- Three of these uprights form the cage that guides one leg of a four-legged field robot.
- Each is welded between a lower collar and a top plate, 445 mm apart, centred 124 mm from the leg's axis.
- Room: between 60 mm from the axis, where the sliding column passes, and 143 mm, where a shelf on the leg passes.
- Load: with a wheel held fast at the drive's peak torque, the collar is pushed sideways by 4,500 N. The three posts share this, and both plates hold their ends square.
- The gaps between posts must stay open, because the guide rods are fitted from the side.
- Exposed to mud and rain.
- 120 a year.

A post here bends like a column with both ends held. The plates move all three by the same amount, so a post takes more of the push the stiffer it stands to it. Together, the moments at one end of the posts are 4,500 × 0.445 / 2 = 1,001 N·m.

A 30 × 20 × 3 box section with rounded corners has a second moment of area of about 13,400 mm⁴ in its weaker direction and 26,250 mm⁴ in its stiffer one. Three of them, turned by 120°, make 1.5 × (13,400 + 26,250) = 59,500 mm⁴ against a push from any side. A post's corner lies up to 16.5 mm from its middle, which gives 1,001,000 × 16.5 / 59,500 = 278 MPa. The pull and push along the posts, which keep the collar level, add some 10 MPa. Mild steel would yield. S355 leaves a factor of about 1.2 in the same section, so the post stays slim.

The 20 mm side points at the axis. The post then fills 114 to 134 mm, clear of the column inside and the shelf outside, and the three wide gaps stay open for the rods.

It is sawn square to 445 mm and has no holes. Everything that needs accuracy is drilled in the plates after welding, so the posts only need equal lengths. They are painted with the cage.

The part in build123d (millimetres):

```python
"""Cage post, standing on the middle of its lower end; the leg's axis lies 124 mm away along y."""

from collections import namedtuple
from functools import cache
from build123d import *

Tube = namedtuple("Tube", "w h wall")
Z = Vector(0, 0, 1)
BASE = (Align.CENTER, Align.CENTER, Align.MIN)
LEAD_IN = 0.5
SILL_Z = 1285
COLLAR_Z = 817
COLLAR_T = 15
CAGE_T = 8
CAGE_POST = Tube(30, 20, 3)
CAGE_LOW, CAGE_TOP = COLLAR_Z + COLLAR_T, SILL_Z - CAGE_T
CAGE_L = CAGE_TOP - CAGE_LOW


def frame(origin, z=Z, x=None):
    """A place: its origin, the way its z points, and the way its x points."""
    return Location(Plane(origin, x_dir=x, z_dir=z) if x is not None else Plane(origin, z_dir=z))


def drill(bores):
    """Cuts holes in the part that is being built."""
    for d, depth in {(b.d, b.depth) for b in bores}:
        with Locations(*[frame(Vector(b.at) - Vector(b.along), b.along) for b in bores if (b.d, b.depth) == (d, depth)]):
            Cylinder(d / 2, depth + 2, align=BASE, mode=Mode.SUBTRACT)
    for b in bores:
        if b.kind == "sink":
            lead_in(b.at, -Vector(b.along), b.d)


def lead_in(at, out, d):
    """Chamfers the mouth of a bore in the part that is being built."""
    with Locations(frame(at, -Vector(out))):
        Cone(d / 2 + LEAD_IN, d / 2 - LEAD_IN, 2 * LEAD_IN, align=BASE, mode=Mode.SUBTRACT)


def tube(size, length, holes=(), start=0, end=0):
    """A length of box section along z, with its ends mitred by start and end."""
    with BuildPart() as part:
        with BuildSketch(Plane.XY.offset(-size.w if start else 0)):
            RectangleRounded(size.w, size.h, size.wall + 1)
            RectangleRounded(size.w - 2 * size.wall, size.h - 2 * size.wall, 1, mode=Mode.SUBTRACT)
        extrude(amount=length + size.w * (bool(start) + bool(end)))
        if start:
            split(bisect_by=Plane.XY.rotated((0, -start, 0)), keep=Keep.TOP)
        if end:
            split(bisect_by=Plane(Z * length, z_dir=Z.rotate(Axis.Y, -end)), keep=Keep.BOTTOM)
        drill(holes)
    return part.part


@cache
def make_cage_post():
    return tube(CAGE_POST, CAGE_L)


result = make_cage_post()
```
